Under the three buttons of a toddler's toy, one piece must push each button back, give a click and close a contact on the circuit board. Taking the board's face as zero, the button stems end 5.5 mm up, are 2.2 mm across, stand 10 mm apart in a row and move 0.9 mm. Each contact is closed by a conductive pill, 3.5 mm across and 0.5 mm thick, which this piece carries. The board is 1.6 mm thick and has two 1.5 mm holes, 5 mm left and right of the middle button: seen from the buttons, the left one lies 3 mm above the row and the right one 3 mm below. Posts at the row's ends leave 29.6 mm. A small finger should need about 1.5 N. 150,000 a year.

Spring, click and contact can all come from one sheet of silicone, pressed in a mould over the three pills. Separate steel springs would add three loose pieces and give no click.

Each button gets a dome whose sloping skirt, about 0.65 mm thick, buckles under the finger. The 1.5 N is an estimate for that thickness and has to be tested. The pill hangs 0.9 mm above the board, and 0.8 mm once the button's stem rests on the dome, so contact comes 0.1 mm before the end of the button's travel. The dome's top is 5.6 mm high, 0.1 mm more than the stem leaves, which keeps the buttons from rattling.

A base that lay flat on the board all round would leave the air under each dome no way out. A full press would squeeze about 44 mm³ of air into 26 mm³, which raises its pressure by some 0.07 MPa; on the dome's 20 mm² that adds about 1.4 N and nearly doubles the force. If the air leaked out instead, suction would hold the button down. So a groove 1 mm wide and 0.3 mm deep runs along the base's underside from each dome to the mat's long edge.

The base is 28.6 by 8.8 mm and 1 mm thick, and fits between the posts. Two 1.7 mm pegs are pulled through the 1.5 mm holes and hold the mat while the board is fitted. The pegs are 2 mm long, so only 0.4 mm stands out behind the board, and blunt ones would give nothing to pull on. Each therefore has a tail 1.2 mm across and 8 mm long, joined to the peg's end by a cone 1 mm long. The tail slips through the hole and leaves over 6 mm to grip. Cone and tail are cut off once the peg is through; the program shows the mat as moulded, with both.

The part in FreeCAD (millimetres):

```python
"""Key mat. Three snap domes, each moulded on to a conductive pill."""

import FreeCAD as App
import Part
from FreeCAD import Vector

BUTTON_XS = (-10, 0, 10)
BUTTON_TRAVEL = 0.9
MAT_H = 5.5
MAT_PEGS = [(-5, 3), (5, -3)]
PILL_D, PILL_T = 3.5, 0.5
VENT_W, VENT_H = 1, 0.3
PEG_D, TAIL_D, TAIL_L = 1.7, 1.2, 8


def turned(*corners):
    """The outline through corners (radius, z), turned about the Z axis."""
    points = [Vector(r, 0, z) for r, z in corners]
    face = Part.Face(Part.makePolygon(points + points[:1]))
    return face.revolve(Vector(0, 0, 0), Vector(0, 0, 1), 360)


dome = turned((0, 0.5), (3.9, 0.5), (3.9, 1), (2.2, 3.3), (2.1, MAT_H + 0.1), (0, MAT_H + 0.1))
# the hollow under a dome, open at the bottom of the mat
hollow = turned((0, -1), (3.1, -1), (3.1, 1), (1.9, 2.6), (PILL_D / 2 + 0.05, BUTTON_TRAVEL + PILL_T), (0, BUTTON_TRAVEL + PILL_T))

mat = Part.makeBox(28.6, 8.8, 1, Vector(-14.3, -4.4, 0))
mat = mat.makeFillet(1.5, [e for e in mat.Edges if e.BoundBox.ZLength > 0.5])
mat = mat.multiFuse([dome.translated(Vector(x, 0, 0)) for x in BUTTON_XS])
for x in BUTTON_XS:
    mat = mat.cut(hollow.translated(Vector(x, 0, 0)))

# grooves that let the air out from under the domes
for x in BUTTON_XS:
    mat = mat.cut(Part.makeBox(VENT_W, 5, 2 * VENT_H, Vector(x - VENT_W / 2, 0, -VENT_H)))

# a cone and a tail pull each peg through the board, and are then cut off at z = -2
pegs = []
for x, y in MAT_PEGS:
    pegs.append(Part.makeCylinder(PEG_D / 2, 2.5, Vector(x, y, -2)))
    pegs.append(Part.makeCone(TAIL_D / 2, PEG_D / 2, 1, Vector(x, y, -3)))
    pegs.append(Part.makeCylinder(TAIL_D / 2, TAIL_L, Vector(x, y, -3 - TAIL_L)))

result = mat.multiFuse(pegs).removeSplitter()
Part.show(result)
```
